- Closes the left side of a robot's forearm, where the wrist's leads loop. Datum: the wrist's tilt axis at mid-width; x forward, y left, z up.
- Seat: a milled face at y 54. Its edge is a chain of tangent arcs (x, z, R; minus is hollow): (2,−3,56), (−196,36,18), (−172,3,50), (−188,−37,16), (−100,−348,−300).
- Soft seal along the edge, 4 mm wide, to be squeezed to 1 mm.
- M4 threads: (−191,47), (−130,47), (−51,47), (31,37), (29,−44), (−46,−46), (−129,−42), (−191,−46), (−215,−2).
- The leads move out to y 70.
- An opening at (−65, 2) is closed by a bought blind grommet for a 21 × 15 mm oval hole. The leads pass below and ahead of it, not across it.
- It is carried at the arm's end, so it should be light.
- Knocks and splashes. 200 a year, with as many mirrored.

A light shell with nine screw seats and a shaped opening is a job for moulded ABS, 2.2 mm thick. All features are drawn along y, and all but the bores for the screws' sleeves, which are only 3 mm long, have draft, so the mould has two parts and no slides.

The leads set the height. With the outer face at y 75 the inner lies at 72.8, 2.8 mm beyond them. The back falls away in a flat slope of 29° from x −189. The ninth screw stands on that slope, where the skin is low, and has a pad of its own.

Feet of 10 mm under the screws stand on the casting and hold the rim 1 mm off it, which fixes the seal's squeeze. All nine heads bear 6 mm above the casting, on steel sleeves pressed into the seats, so the plastic isn't crushed.

The oval opening narrows inward to a 21 × 15 mm throat for the grommet. The throat ends at y 65, 5 mm within the leads' reach, so they must stay beside it. The root of the throat has a 1.1 mm fillet inside.

CAD program (FreeCAD, mm):

```python
"""Left forearm cover."""

import math

import FreeCAD as App
import Part
from FreeCAD import Vector

RIGHT = Vector(0, -1, 0)
DRAFT = 1.2
COVER_WALL = 2.2
FOAM_SET = 1
FORE_RIM = 54
FORE_FACE = 75
FORE_SIDE = [(2, -3, 56), (-196, 36, 18), (-172, 3, 50), (-188, -37, 16), (-100, -348, -300)]
FORE_CROWN = [(2, -3, 37), (-184, 24, 8), (-150, 0, 43), (-184, -23, 8), (-100, -329, -300)]
FORE_SCREWS = [(-191, 47), (-130, 47), (-51, 47), (31, 37), (29, -44), (-46, -46), (-129, -42), (-191, -46), (-215, -2)]
FORE_FACET = (-189, 29, 2)  # the back of a cover is a flat slope: x of its crease, degrees, the radius of its edge
OVAL_AT, OVAL = (-65, 2), [(76, 31, 25), (73, 25, 19), (69, 22, 16), (65, 21, 15)]  # rows: y, length, height
FORE_PROFILE = [(0, 0, 0), (0.04, 0.25, 0.15), (0.16, 0.52, 0.45), (0.38, 0.77, 0.75), (0.68, 0.93, 0.95), (1, 1, 1)]
COVER_POCKET = 9.5
COVER_BOSS = 13.5
LOW_SEAT = 6
COVER_RELIEF, COVER_FLOOR, COVER_PAD = 7.5, 3, 11.5  # the core under a screw's seat, the seat's thickness, and its pad on a low ramp
COVER_FILLET = COVER_WALL / 2  # inside, at the root of the oval throat and round the slope
COVER_FOOT = 10
LIMITER, LIMITER_FLANGE, LIMITER_GRIP = (5.5, 7), (9, 0.8), 0.08


def chain(circles, y, inset=0.0):
    """The arcs and tangents round a chain of circles, in their order, on the plane across the arm at y."""
    rings = [(x, z, r - inset) for x, z, r in circles]
    outward = []
    for (ax, az, ra), (bx, bz, rb) in zip(rings, rings[1:] + rings[:1]):
        outward.append(math.atan2(bz - az, bx - ax) - math.acos((ra - rb) / math.hypot(bx - ax, bz - az)))

    def point(ring, angle):
        x, z, r = ring
        return Vector(x + r * math.cos(angle), y, z + r * math.sin(angle))

    edges = []
    for k, ring in enumerate(rings):
        before, after = outward[k - 1], outward[k]
        if ring[2] > 0:
            sweep = (after - before) % (2 * math.pi)
        else:
            sweep = -((before - after) % (2 * math.pi))
        start, middle, end = point(ring, before), point(ring, before + sweep / 2), point(ring, after)
        edges.append(Part.Arc(start, middle, end).toShape())
        edges.append(Part.LineSegment(end, point(rings[(k + 1) % len(rings)], after)).toShape())
    return edges


def along_edge(edge, t):
    """The point at a share t of an edge."""
    first, last = edge.ParameterRange
    return edge.valueAt(first + t * (last - first))


def lean(length):
    """What the draft takes off over a length."""
    return abs(length) * math.tan(math.radians(DRAFT))


def boss(circles, root, end, inset=0.0):
    """An outline drawn along y with draft; it has its own size at the end."""
    return Part.makeLoft([Part.Wire(chain(circles, y, inset - lean(end - y))) for y in (root, end)], True, True)


def smooth(wires):
    return Part.makeLoft(wires, True, False, False, 8)


def dome(wall, radius):
    """A right-hand cover as one solid; with a wall, the room inside it. Its back is flattened into a slope."""
    sections, start = [], FORE_RIM + FOAM_SET
    outline = chain(FORE_SIDE, 0)
    steps = []
    for n, edge in enumerate(outline):
        count = 2 + int(edge.Length / 18)
        steps += [(n, k / count, edge.Length / count) for k in range(count)]
    # the skin begins and ends at the back, where the slope leaves least of it
    back = min(range(len(steps)), key=lambda k: along_edge(outline[steps[k][0]], steps[k][1]).x)
    steps = steps[back:] + steps[:back]
    along = [0.0]
    for _, _, length in steps:
        along.append(along[-1] + length)

    for share, high, flat in FORE_PROFILE:
        inset = wall * (1 - 0.15 * flat)
        y = start + (FORE_FACE - start) * high - wall * flat - (1 if wall and not high else 0)
        low_ring, high_ring = chain(FORE_SIDE, -y, inset), chain(FORE_CROWN, -y, inset)
        points = []
        for n, t, _ in steps:
            a, b = along_edge(low_ring[n], t), along_edge(high_ring[n], t)
            points.append(a + (b - a) * share)
        curve = Part.BSplineCurve()
        curve.interpolate(Points=points, PeriodicFlag=True, Parameters=along)
        sections.append(Part.Wire([curve.toShape()]))

    crease, angle, _ = FORE_FACET
    normal = Vector(-math.sin(math.radians(angle)), -math.cos(math.radians(angle)), 0)
    above = Part.makeCylinder(400, 100, Vector(crease, -FORE_FACE, 0) - normal * wall, normal)
    flattened = smooth(sections).cut(above).Solids[0]
    slope = [f for f in flattened.Faces if isinstance(f.Surface, Part.Plane) and abs(f.Surface.Axis.dot(normal)) > 0.999][0]
    return flattened.makeFillet(radius, slope.Edges)


def at_height(spot, height):
    """The point over a spot at a height from the rim."""
    return Vector(spot[0], -FORE_RIM - height, spot[1])


def tapered(d, start, end, spot, seam=Vector(1, 0, 0)):
    """A round boss or pin with draft, between two heights from the rim; it has its size at the start and widens to the end."""
    axis = RIGHT * math.copysign(1, end - start)
    cone = Part.makeCone(d / 2, d / 2 + lean(end - start), abs(end - start))
    cone.Placement = App.Placement(at_height(spot, start), App.Rotation(seam, axis.cross(seam), axis, "ZXY"))
    return cone


def screw_boss(spot):
    # the seam of the cone lies on its outer side, buried in the wall
    seam = Vector(-1, 0, 0) if spot[0] < -200 else Vector(0, 0, math.copysign(1, spot[1]))
    return tapered(COVER_BOSS, -2, 60, spot, seam)


def oval_chain(length, height):
    return [(OVAL_AT[0] + s * (length - height) / 2, OVAL_AT[1], height / 2) for s in (1, -1)]


def blended(room, backing):
    """The cover's room less the backing of the oval, with a fillet at its root."""
    rest = room.cut(backing).Solids[0]
    ceiling = -(FORE_FACE - COVER_WALL)
    roots = [
        e for e in rest.Edges
        if abs(e.CenterOfMass.y - ceiling) < 0.01
        and e.BoundBox.XMin > OVAL_AT[0] - 20
        and e.BoundBox.XMax < OVAL_AT[0] + 20
    ]
    return rest.makeFillet(COVER_FILLET, roots)


def make_right_forearm_cover():
    """Each screw's limiter lies in a sunk pocket, on a boss that is cored from below and ends in a foot."""
    floor, *throat = OVAL[-1]
    dent = smooth([Part.Wire(chain(oval_chain(length, height), -y)) for y, length, height in OVAL[:-1]])
    hole = boss(oval_chain(*throat), 1 - FORE_FACE, -floor)
    backing = boss(oval_chain(*OVAL[1][1:]), -FORE_FACE, -floor, -1.5)
    pad = tapered(COVER_PAD, LOW_SEAT, FOAM_SET + 1, FORE_SCREWS[-1])
    height = LOW_SEAT - LIMITER_FLANGE[1]

    outer = dome(0, FORE_FACET[2]).fuse(pad).cut(dent).cut(hole)
    outer = outer.fuse([tapered(COVER_FOOT, 0, FOAM_SET + 0.5, spot) for spot in FORE_SCREWS])
    outer = outer.cut([tapered(COVER_POCKET, height, 60, spot) for spot in FORE_SCREWS])

    room = blended(dome(COVER_WALL, COVER_FILLET), backing)
    room = room.cut([screw_boss(spot) for spot in FORE_SCREWS])

    pins = []
    for spot in FORE_SCREWS:
        pins.append(Part.makeCylinder((LIMITER[1] - LIMITER_GRIP) / 2, height + 1, at_height(spot, 0), RIGHT))
        pins.append(tapered(COVER_RELIEF, height - COVER_FLOOR, -1, spot))
    return outer.cut(room).cut(pins)


cover = make_right_forearm_cover()

result = cover.mirror(Vector(0, 0, 0), Vector(0, 1, 0))
Part.show(result)
```
